On a painting robot's wrist, a slim crossed roller bearing, 130 x 146 x 8, must be clamped by its outer ring, and a 136 x 146 x 4 lip seal must sit in front of it. Measure from the bearing's front face, positive to the rear. The fixed casting carries an external thread M154 x 1 from 0.3 to 20 mm. The turning wrist body has its face at -7 mm, and the casting's Ø160 skin starts at 22.5 mm. On that face the bearing's outer ring starts at about Ø140; the inner ring turns. The wrist and its load pull with about 230 N along the axis, or tilt the bearing with about 50 N m. Paint settles here and is wiped off with solvent, so there should be nothing to catch it. The bearing must come out for service. Build rate: 400 a year.

One ring does three jobs: it clamps, holds the seal and covers the thread. It runs from -6 to 22 mm, so it clears the turning body by 1 mm and the casting's skin by 0.5 mm.

An inner lip, 1.5 mm thick and open to Ø141, bears on the outer ring only. In front of it a Ø146 counterbore, 4.5 mm deep, takes the seal. Behind it come a short relief and the M154 x 1 thread. The outside is Ø162, which leaves 4 mm over the thread.

A smooth band has no grip for a tool, so two blind Ø4 holes, 2.5 mm deep, take a pin spanner. They sit over the seal's seat, where the wall is 8 mm. One tapped M4 hole takes a lock screw. Left open, these three holes and the 0.5 mm gap at the casting's skin would catch paint, which the brief rules out. Once the ring is locked, they are wiped free of grease and filled with a solvent-proof, silicone-free sealant: flush in the holes, and at the gap sloped down to the skin, which lies 1 mm lower than the ring. For service the sealant is picked out before the lock screw is loosened; only the 1 mm running gap has to stay open. Stainless 303 withstands the solvent and cuts cleanly; the ring is turned from tube and polished so that paint wipes off.

The part in FreeCAD (millimetres):

```python
"""Roll ring nut."""

import math
import FreeCAD as App
import Part
from FreeCAD import Vector

LEAD_IN = 0.5
JIG_DRILL_POINT = 118
SNUG = 0.012
LOCK_SCREW = (4, 4)
BEARINGS = {"wrist": (130, 146, 8)}  # bore, outside, width
HOUSINGS = {kind: (round(d - SNUG, 3), width) for kind, (_, d, width) in BEARINGS.items()}  # the outer rings' seats (M7)
SEALS = {"wrist": (136, 146, 4)}
BAND_D = 162
ROLL_BAND = (96, 124)
BAND_THREAD = (154, 1)  # M154 x 1
ROLL_BEARING = 102

RACE_D = HOUSINGS["wrist"][0]
RACE_SHOULDER = RACE_D - 5


def radial_hole(angle, z, d, depth, point=0):
    """A cutter that goes into the band's skin towards the z axis; "point" is the angle of the drill's point, 0 for none."""
    out = Vector(math.cos(math.radians(angle)), math.sin(math.radians(angle)), 0)
    floor = out * (BAND_D / 2 - depth) + Vector(0, 0, z)
    cutters = [Part.makeCylinder(d / 2, depth + 1, floor, out)]
    if point:
        r = (d - 0.2) / 2  # the drill that goes before the reamer
        cutters.append(Part.makeCone(r, 0, r / math.tan(math.radians(point / 2)), floor, -out))
    return cutters


def band(width):
    """A ring nut that clamps a main bearing's outer ring at z = 0 and carries the seal. A pin spanner draws it up on a greased thread, and a brass-tipped screw locks it.
    Sealant then fills its three holes and the gap at the casting's skin, so that they catch no paint."""
    lip = ROLL_BAND[0] - ROLL_BEARING
    top = width + lip
    outside, seal, thread = BAND_D / 2, SEALS["wrist"][1] / 2, BAND_THREAD[0] / 2
    shoulder, relief = RACE_SHOULDER / 2, (BAND_THREAD[0] + 0.5) / 2

    # The half section, with a lead-in on the square outside corners
    points = [
        (outside - LEAD_IN, lip), (outside, lip + LEAD_IN),
        (outside, top - LEAD_IN), (outside - LEAD_IN, top),
        (thread + LEAD_IN, top), (thread, top - LEAD_IN),
        (thread, 2), (relief, 2), (relief, 0),
        (shoulder, 0), (shoulder, -1.5), (seal, -1.5),
        (seal, lip + LEAD_IN), (seal + LEAD_IN, lip),
    ]
    section = Part.Face(Part.makePolygon([Vector(r, 0, z) for r, z in points + points[:1]]))
    ring = section.revolve(Vector(0, 0, 0), Vector(0, 0, 1), 360)

    cutters = radial_hole(0, 5, LOCK_SCREW[0], 6)
    for angle in (-30, 30):
        cutters += radial_hole(angle, -2, 4, 2.5, JIG_DRILL_POINT)
    for cutter in cutters:
        ring = ring.cut(cutter)
    return ring


result = band(ROLL_BAND[1] - ROLL_BAND[0])
Part.show(result)
```
